A flanged linear bush hangs under an 18 mm lifting plate. It must be left loose until it has found its post, then tightened from above, because no tool reaches its underside. Design what the screws pull against. The datum is the bush's axis.

- Bush: body 40 mm across; flange 62 mm across and 8 mm thick, against the plate; four 5.5 mm holes on a 51 mm circle, opened to 9 mm on the underside.
- Screws: M5 x 35, heads on top of the plate.
- Worst load: at the upper end stop the lift's drive pulls the flange away from the plate with 3.2 kN.
- 1,500 a year, dry indoor use.

Four loose nuts would turn when the screws are tightened, and nobody can hold them. One ring with four threads can't turn, so I put that under the flange.

It is laser-cut from 6 mm mild steel, tapped M5 in a jig and zinc plated. The screws have 35 - 18 - 8 = 9 mm left under the flange, so they pass right through the 6 mm and use every turn of thread. At the end stop each takes 3,200 / 4 = 800 N, or about 56 MPa in an M5 screw.

The bore is 40.4 mm and slips over the bush's body with 0.2 mm all round. The outside is 64 mm, just past the flange. That leaves 4 mm of metal outside each thread and 2.8 mm inside, and the ring bridges the 9 mm recesses and bears on the flange between them.

CAD program (OpenSCAD, mm):

```openscad
// Guide bush ring.

$fn = 96;

DIAGONALS = [45, 135, 225, 315];
GUIDE = [40, 59, 62, 8, 51];  // flanged ball bush: outside, length, flange, its height, bolt circle
GUIDE_RING = [40.4, 64, 6];  // tapped, so that the bush is tightened from above once it has found its post

bore = GUIDE_RING[0];
outside = GUIDE_RING[1];
t = GUIDE_RING[2];

module clamp() {
    linear_extrude(height = t)
        difference() {
            circle(d = outside);
            circle(d = bore);
            for (a = DIAGONALS)
                rotate(a)
                    translate([GUIDE[4] / 2, 0])
                        circle(d = 5);
        }
}

clamp();
```
